The handle of a motorcycle tool is a bare steel fork, and it needs a covering for the hand. Positions are measured from the fork's pivot, along the handle.

- Two steel straps, 20 mm wide and 3 mm thick, lie flat together from 46.4 mm to a round end at 102 mm. Nearer the pivot they part at 40 degrees each, with bends of 6 mm inner radius.
- The covering must stay on for good; the hand pushes sideways with 175 N, centred at 73 mm.
- Folded, the handle's edge comes to rest on 14 mm hexagon heads whose axis is 19.5 mm from its centre line. This limits the width to 25 mm.
- It meets chain oil and rain, and must stay supple at -20 °C.
- The steel is zinc plated before the covering goes on.
- 20,000 a year.

A sleeve pushed on could work loose in oil, so the grip is moulded straight over the straps, whose tails are primed to bond. The material is an oil-resistant TPE of 80 Shore A, soft enough for the hand in frost; rigid PVC would not be.

The coat is 1.5 mm thick on the flats, which makes the handle 9 mm thick. It is wider at the edges, growing from 23.5 mm at the mouth to 24.5 mm near the tip, within the 25 mm allowed. These edges also cushion the handle when it folds against the screw heads.

The grip runs from 41.5 to 104.5 mm. Its mouth climbs a little way up the cranks, so the hand does not meet the place where the straps part. The wedge between them is left empty, and a slide in the mould shuts it off. The outer end is rounded to 3 mm and the lip to 0.5 mm.

The part in FreeCAD (millimetres):

```python
"""Grip. An even coat over the straps' tails, with a lip that climbs the crank."""

from math import atan2, pi, radians, tan

import FreeCAD as App
import Part
from FreeCAD import Vector

STRAP_W, STRAP_T, FORK_GAP = 20, 3, 17
CRANK_Y, CRANK_ANGLE, BEND_R = 33, 40, 6
STRAP_TIP = 102
GRIP_Y, GRIP_TIP, GRIP_MOUTH_W, GRIP_END_W, GRIP_R, LIP_R = 41.5, 104.5, 23.5, 24.5, 3, 0.5
GRIP_WALL = 1.5
FORK_W = FORK_GAP + 2 * STRAP_T
CRANK_RUN = FORK_GAP / 2 / tan(radians(CRANK_ANGLE))


def crank_line(t, end):
    """Corners (y, z) of a surface that lies t outside a strap's inner face, from the fork's end to y = end."""
    y, top = CRANK_Y + t * tan(radians(CRANK_ANGLE / 2)), FORK_GAP / 2 + t
    return [(-STRAP_W / 2, top), (y, top), (y + CRANK_RUN, t), (end, t)]


def extrude_profile(points, width):
    """A closed (y, z) profile, extruded to a width centred on x = 0."""
    corners = [Vector(-width / 2, y, z) for y, z in points]
    face = Part.Face(Part.makePolygon(corners + corners[:1]))
    return face.extrude(Vector(width, 0, 0))


def round_bend(body, corner, radius):
    """Round the edge that runs along x through the corner (y, z)."""
    point = Vector(0, *corner)
    edge = min(body.Edges, key=lambda e: e.CenterOfMass.distanceToPoint(point))
    return body.makeFillet(radius, [edge])


def make_body(t, end, width, radius):
    """The solid between the two surfaces that lie t outside the straps' inner faces."""
    top = crank_line(t, end)
    bottom = [(y, -z) for y, z in top]
    body = extrude_profile(top + bottom[::-1], width)
    body = round_bend(body, top[2], radius)
    return round_bend(body, bottom[2], radius)


def make_outline(mouth_y, mouth_w, end_w, tip):
    """A tongue along y, with straight sides that run smoothly into a round end."""
    end = tip - end_w / 2
    flare = atan2((end_w - mouth_w) / 2, end - mouth_y)
    crown = end + end_w / 2 * tan(pi / 4 + flare / 2)
    z = -FORK_W
    a, b = Vector(-mouth_w / 2, mouth_y, z), Vector(-end_w / 2, end, z)
    c, d = Vector(end_w / 2, end, z), Vector(mouth_w / 2, mouth_y, z)
    wire = Part.Wire([
        Part.makeLine(a, b),
        Part.Arc(b, Vector(0, crown, z), c).toShape(),
        Part.makeLine(c, d),
        Part.makeLine(d, a),
    ])
    return Part.Face(wire).extrude(Vector(0, 0, 2 * FORK_W))


outline = make_outline(GRIP_Y, GRIP_MOUTH_W, GRIP_END_W, GRIP_TIP)
coat = make_body(STRAP_T + GRIP_WALL, GRIP_TIP + 1, 2 * GRIP_END_W, BEND_R - GRIP_WALL)
grip = outline.common(coat)

# The two arcs around the tip; the fillet follows their tangent edges to the mouth
tip_edges = sorted(grip.Edges, key=lambda e: e.CenterOfMass.y)[-2:]
grip = grip.makeFillet(GRIP_R, tip_edges)
mouth = min(grip.Faces, key=lambda f: f.CenterOfMass.y)
grip = grip.makeFillet(LIP_R, mouth.Edges)

# The pocket for both straps and the wedge where they part
pocket = make_body(STRAP_T, STRAP_TIP + 1, 2 * STRAP_W, BEND_R)
pocket = pocket.common(make_outline(0, STRAP_W, STRAP_W, STRAP_TIP))

result = grip.cut(pocket)
Part.show(result)
```
